- Pushes and pulls a wiper lever from a crank, up to 65 cycles a minute.
- The two ball centres are 403.5 mm apart.
- At each end sits a plastic ball socket. Its tongue is 11 mm across and 29 mm long and starts at a shoulder 18 mm from the ball's centre. The tongue has four round grooves 0.5 mm deep, at 4.4, 9.9, 15.4 and 20.9 mm from the shoulder.
- The sockets' mouths face opposite ways.
- Worst load: 1580 N, in tension or compression.
- Stay within 10 mm of the line between the balls.
- Open to rain and salt.
- 200,000 a year.

Compression decides the section. A straight tube of 13 x 1 mm has a second moment of area of 683 mm4 and buckles over 403.5 mm at pi2 x 210,000 x 683/403.5^2 = 8.7 kN, more than five times the load. Direct stress is only 1580/34.6 = 46 MPa where the ends are rolled in, so mild steel S235 is enough, galvanised against salt.

The 11 mm bore slides over the sockets' tongues, and the ends butt on their shoulders. That makes the tube 403.5 - 2 x 18 = 367.5 mm long.

Each end is rolled inward by 0.5 mm in four rings, over the tongue's grooves. The rings hold in both directions without screws, glue or heat near the plastic, and the sockets can be set to face opposite ways in the crimping fixture. The tube only needs sawing to length.

The part in FreeCAD (millimetres):

```python
"""Long rod."""

import math

import FreeCAD as App
import Part
from FreeCAD import Vector

SPLAY = 11
NEAR = App.Placement(Vector(0, 0, 41), App.Rotation(Vector(1, 0, 0), -SPLAY))
GEAR_X, GEAR_Y, SEAT_Z = -53, 409, 96
GEARBOX = App.Placement(Vector(GEAR_X, GEAR_Y, SEAT_Z), App.Rotation())
NEAR_PARK = 135
CRANK_PARK = 90
LEVER_R = 71
BALL_H = 11.5
CRANK_R, CRANK_T, CRANK_TOP, CRANK_BALLS = 46, 7, -11, (19, 36)
SOCKET_NECK = 18
ROD_D, ROD_WALL, CRIMPS, CRIMP_PITCH, CRIMP_R, CRIMP_DEPTH = 13, 1, 4, 5.5, 4, 0.5


def crimp_rolls(start, way):
    return [start + way * CRIMP_PITCH * (k + 0.8) for k in range(CRIMPS)]


def half_width(roll_r):
    return math.sqrt(roll_r**2 - (roll_r - CRIMP_DEPTH) ** 2)


NEAR_LEVER = NEAR * App.Placement(Vector(0, 0, 0), App.Rotation(Vector(0, 0, 1), NEAR_PARK))
CRANK_PLACE = GEARBOX * App.Placement(Vector(0, 0, CRANK_TOP), App.Rotation(Vector(0, 0, 1), CRANK_PARK))
NEAR_STUD = NEAR_LEVER * App.Placement(Vector(LEVER_R, 0, 0), App.Rotation())
CRANK_STUD = CRANK_PLACE * App.Placement(Vector(CRANK_R, 0, -CRANK_T), App.Rotation(Vector(1, 0, 0), 180))
NEAR_BALL = NEAR_STUD.multVec(Vector(0, 0, BALL_H))
OUTER_BALL = CRANK_STUD.multVec(Vector(0, 0, CRANK_BALLS[1]))


def rod_length(a, b):
    return (b - a).Length - 2 * SOCKET_NECK


def line(r1, z1, r2, z2):
    return Part.LineSegment(Vector(r1, 0, z1), Vector(r2, 0, z2)).toShape()


def arc(r, z1, z2):
    middle = Vector(r - CRIMP_DEPTH, 0, (z1 + z2) / 2)
    return Part.Arc(Vector(r, 0, z1), middle, Vector(r, 0, z2)).toShape()


length = rod_length(NEAR_BALL, OUTER_BALL)

rolls = sorted(crimp_rolls(0, 1) + crimp_rolls(length, -1))
outer_r = ROD_D / 2
inner_r = outer_r - ROD_WALL

# half section of the tube wall: up the outside, down the bore
profile = [line(inner_r, 0, outer_r, 0)]
w = half_width(CRIMP_R)
last_z = 0
for z in rolls:
    profile += [line(outer_r, last_z, outer_r, z - w), arc(outer_r, z - w, z + w)]
    last_z = z + w
profile += [line(outer_r, last_z, outer_r, length), line(outer_r, length, inner_r, length)]
w = half_width(CRIMP_R + ROD_WALL)
last_z = length
for z in reversed(rolls):
    profile += [line(inner_r, last_z, inner_r, z + w), arc(inner_r, z + w, z - w)]
    last_z = z - w
profile.append(line(inner_r, last_z, inner_r, 0))

result = Part.Face(Part.Wire(profile)).revolve(Vector(0, 0, 0), Vector(0, 0, 1), 360)
Part.show(result)
```
